In a sprung link, a steel plunger slides in and out of a threaded tube. The part to design closes the tube, guides the plunger and stops it at both ends of its stroke.

- Tube: M12 × 1 inside, threaded 10.5 mm deep, 15 mm outside.
- Plunger: stainless, 7.94 mm in diameter, with a head of 10.8 mm inside the tube.
- At rest the head bears on this part 8.5 mm inside the tube's mouth, and pulls with up to 422 N.
- After 11 mm of inward travel, a rod end with an 11 mm hexagon meets the outer face, 3.5 mm outside the mouth.
- The part is fitted with a spanner, its thread set in medium threadlocker, and is seldom removed.
- The plunger makes short strokes, dry or lightly greased.

Yearly quantity: 3,000.

A stainless plunger would gall in a stainless guide. Brass C360 slides well against it and machines quickly, so the gland is turned from 14 mm hexagon bar, with thread and bore cut in one chucking to keep them on one axis.

The bore is reamed to 8 mm, which gives the 7.94 mm shank 0.06 mm of play. The bore guides it over 11.7 mm, about one and a half diameters, so it does not tilt and bind.

The threaded part is 8.5 mm long and puts the tip where the head must stop. A 1.5 mm relief behind the thread lets the hexagon seat on the tube's end. The hexagon is 3.5 mm thick and forms the outer stop.

A 0.3 mm chamfer at the inner mouth clears the corner under the plunger's head. The bearing ring left there, from 8.6 to 10.6 mm, has 30 mm², so 422 N gives 14 MPa.

CAD program (OpenSCAD, mm):

```openscad
// Link gland. It guides the plunger, whose head pulls on its tip. The tip is at z = 0, 8.5 inside the tube's mouth, and Z points out of the tube.

$fn = 96;

THREAD_RELIEF = 1.5;
PLUNGER_D = 8;
GLAND_THREAD = 12;
GLAND_PITCH = 1;
GLAND_L = 12;
GLAND_AF = 14;
GLAND_HEX = 3.5;
GLAND_BORE = PLUNGER_D;
MOUTH_CHAMFER = 0.3;
eps = 0.01;

// A male thread, with a chamfer at the tip and a relief at its shoulder.
module threaded_end(d, pitch, length) {
    r = d / 2;
    root = r - 0.7 * pitch;
    relief = length - THREAD_RELIEF;
    rotate_extrude()
        polygon([
            [0, 0], [root, 0], [r, r - root], [r, relief],
            [root, relief], [root, length], [0, length]
        ]);
}

difference() {
    union() {
        threaded_end(GLAND_THREAD, GLAND_PITCH, GLAND_L - GLAND_HEX);
        translate([0, 0, GLAND_L - GLAND_HEX])
            cylinder(r = GLAND_AF / 2 / cos(30), h = GLAND_HEX, $fn = 6);
    }
    translate([0, 0, -eps])
        cylinder(d = GLAND_BORE, h = GLAND_L + 2 * eps);
    translate([0, 0, -eps])
        cylinder(
            r1 = GLAND_BORE / 2 + MOUTH_CHAMFER + eps,
            r2 = GLAND_BORE / 2 - eps,
            h = MOUTH_CHAMFER + 2 * eps
        );
}
```
